At the end of each arm of a spraying drone, one part joins motor, speed controller and tube. Datum: motor axis (z up) where it crosses the arm's axis; the arm lies toward -x.

- Motor base: 88 mm across, underside at z = 6, four M4 threads at (±21, ±29). It must close the controller's room.
- Controller: 52 x 40 x 16 mm, bought ready potted and glued in, centred at x = 3.
- Tube: 40 mm outside, ends at x = -47, with a 5.2 mm hole below at x = -72 for alignment. A separate cap grips it from above with M4 screws at x = -92 and -82, y = ±26.
- Underneath, at z = -23.5: M3 screws for a guard at (35, ±11) and for a nozzle holder at (±8, ±25); a lamp with a 6 mm stem at x = -31.
- Thrust 147 N upward, motor torque 5 N m.
- Rain, pesticides, rinsing.
- 3,600 a year.

A pan under the motor and half a tube clamp can be one piece, and 3,600 a year pays for a die. I cast it in A380, drill and tap it in a jig, and powder-coat it against the spray.

The pan's floor is 2.5 mm thick and its walls have 1.5° of draft. Four posts run into the wall and carry the motor. Each is hollow from below and leaves 3.2 mm under the screw's head, so an M4 x 8 screw reaches 4.8 mm into the motor. Low bosses lengthen the M3 threads, and two 3 mm drains let rinse water out.

Thrust acts about 73 mm from the middle of the grip: 147 x 0.073 = 11 N m. The saddle therefore extends to x = -100 and holds 53 mm of tube. Its lugs are ribbed and stop 0.3 mm below the centre plane, so the screws squeeze the tube before the lugs meet the cap. A cast stud in the tube's hole sets the motor upright.

The model, in build123d:

```python
"""Motor mount. A pan for the motor's controller, with the lower half of the tube clamp."""

import math
from collections import namedtuple
from build123d import *

TAP = {3: 0.5, 4: 0.7, 5: 0.8, 6: 1.0}  # metric coarse pitches
CLEAR = {3: 3.4, 4: 4.5, 5: 5.5, 6: 6.6}
TUBE_D = 40
PAN_D, PAN_WALL, PAN_Z, CAST_DRAFT = 88, 2.5, (-23.5, 6), 1.5
CRADLE_X, CRADLE_WALL, CRADLE_STUD_X = -100, 3, -72
STUD_D = 5
STUD_H = 1.5
LUG_L, LUG_W, LUG_T = 26, 64, 5.7
LUG_SPLIT = 0.3  # half the gap: it stays open with the screws at 0.7 N m; overtightened, the lugs' tips meet before the castings crack
LUG_SCREWS = [(x, y) for x in (-92, -82) for y in (-26, 26)]
LUG_RIBS, LUG_RIB_T = (-98.2, -76.2), 3
DRAINS, DRAIN_D = [(0, -36), (0, 36)], 3
MOTOR_SCREWS = [(x, y) for x in (-21, 21) for y in (-29, 29)]
POST_D, POST_BORE, POST_TOP = 12, 8, 3.2
GUARD_SCREWS, DROP_SCREWS, BOSS_D, BOSS_H = [(35, -11), (35, 11)], [(x, y) for x in (-8, 8) for y in (-25, 25)], 7, 3
LAMP_X = -31
LAMP_STEM_D = 6
ON_FLOOR = (Align.CENTER, Align.CENTER, Align.MIN)
UP, DOWN = (0, 0, 1), (0, 0, -1)
Drilled = namedtuple("Drilled", "at along d depth tap ream", defaults=(0, 0))


def tan(degrees):
    return math.tan(math.radians(degrees))


def outline(points, plane=Plane.XY, corner=0):
    """A closed outline on a plane, with its corners rounded."""
    with BuildSketch(plane) as sketch:
        Polygon(*points, align=None)
        if corner:
            fillet(sketch.vertices(), corner)
    return sketch.sketch


def rounded(width, length, corner, at=(0, 0, 0)):
    with BuildSketch(Plane(origin=at)) as sketch:
        RectangleRounded(width, length, corner)
    return sketch.sketch


def drafted(d, z0, z1, draft, at=(0, 0), mode=Mode.ADD):
    """A round boss or core pin, d across at z0, that narrows toward z1."""
    end = d / 2 - abs(z1 - z0) * tan(draft)
    with Locations(Plane(origin=(*at, z0), z_dir=UP if z1 > z0 else DOWN)):
        Cone(d / 2, end, abs(z1 - z0), align=ON_FLOOR, mode=mode)


def rod(d, at, along, length, mode=Mode.ADD):
    with Locations(Plane(origin=at, z_dir=along)):
        Cylinder(d / 2, length, align=ON_FLOOR, mode=mode)


def drill(holes):
    """Cuts drilled holes; tapped ones at their major diameter."""
    for hole in holes:
        rod(hole.tap or hole.ream or hole.d, hole.at, hole.along, hole.depth, Mode.SUBTRACT)


def tapped(at, along, size, depth):
    return Drilled(tuple(at), tuple(along), size - TAP[size], depth, size)


def cradle(way):
    """Half a tube clamp with its ribbed screw lugs, above (1) or below (-1) the arm's axis."""
    with BuildPart() as ribs:
        for x in LUG_RIBS:
            extrude(rounded(LUG_RIB_T, LUG_W, 1, (x, 0, way * LUG_SPLIT)), way * TUBE_D / 2, taper=2)
        gusset = [(LUG_W / 2 - 2, 0), (LUG_W / 2 - 2, way * (LUG_T - 0.5)), (TUBE_D / 4, way * TUBE_D / 2)]
        extrude(outline(gusset + [(-y, z) for y, z in gusset[::-1]], Plane.YZ), -2 * CRADLE_X, both=True, mode=Mode.INTERSECT)
    with BuildPart() as half:
        rod(TUBE_D + 2 * CRADLE_WALL, (CRADLE_X - 1, 0, 0), (1, 0, 0), -CRADLE_X - 20)
        extrude(rounded(LUG_L + 6, LUG_W, 2, (CRADLE_X + LUG_L / 2 - 3, 0, way * LUG_SPLIT)), way * LUG_T, taper=2)
        add(ribs.part)
        extrude(rounded(-2 * CRADLE_X, LUG_W + 1, 2, (0, 0, way * LUG_SPLIT)), way * TUBE_D, taper=CAST_DRAFT, mode=Mode.INTERSECT)
    return half.part


PAN_FLOOR_Z = PAN_Z[0] + PAN_WALL
MOUNT_HOLES = [
    *(tapped((x, y, -LUG_SPLIT), DOWN, 4, LUG_T + 3) for x, y in LUG_SCREWS),
    *(tapped((x, y, PAN_Z[0]), UP, 3, PAN_WALL + BOSS_H + 3) for x, y in GUARD_SCREWS + DROP_SCREWS),
    *(Drilled((x, y, PAN_Z[1]), DOWN, CLEAR[4], POST_TOP + 3) for x, y in MOTOR_SCREWS),
    *(Drilled((x, y, PAN_Z[0]), UP, DRAIN_D, PAN_WALL + 2) for x, y in DRAINS),
    Drilled((LAMP_X, 0, PAN_Z[0]), UP, LAMP_STEM_D, PAN_WALL + 3),
]
drilled = True

with BuildPart() as body:
    for z in PAN_Z:
        drafted(PAN_D, -LUG_SPLIT, z, CAST_DRAFT)
    fillet(body.edges().group_by(Axis.Z)[0], 2)
    add(cradle(-1))
with BuildPart() as room:
    drafted(PAN_D - 2 * PAN_WALL + 0.5, PAN_Z[1], PAN_FLOOR_Z, CAST_DRAFT)
    fillet(room.edges().group_by(Axis.Z)[0], 1)
    rod(TUBE_D, (CRADLE_X - 1, 0, 0), (1, 0, 0), -CRADLE_X - 29)
    half = TUBE_D / 2 + 0.2
    extrude(outline([(-half, -LUG_SPLIT), (half, -LUG_SPLIT), (half + 0.6, PAN_Z[1] + 1), (-half - 0.6, PAN_Z[1] + 1)], Plane.YZ.offset(-30)), 20, dir=(-1, 0, 0))
    for at in MOTOR_SCREWS:
        with BuildSketch(Plane.XY.offset(PAN_FLOOR_Z)) as post:  # each post runs into the wall
            SlotCenterPoint(Vector(at) * 1.15, at, POST_D + 1.6)
        extrude(post.sketch, PAN_Z[1] - PAN_FLOOR_Z, taper=CAST_DRAFT, mode=Mode.SUBTRACT)
    for at in GUARD_SCREWS + DROP_SCREWS:
        drafted(BOSS_D, PAN_FLOOR_Z, PAN_FLOOR_Z + BOSS_H, 3, at, Mode.SUBTRACT)
with BuildPart() as mount:
    add(body.part)
    add(room.part, mode=Mode.SUBTRACT)
    drafted(STUD_D, -TUBE_D / 2 - 1, STUD_H - TUBE_D / 2, 5, (CRADLE_STUD_X, 0))
    for at in MOTOR_SCREWS:
        drafted(POST_BORE + 1.4, PAN_Z[0], PAN_Z[1] - POST_TOP, CAST_DRAFT, at, Mode.SUBTRACT)
    if drilled:
        drill(MOUNT_HOLES)

result = mount.part
```
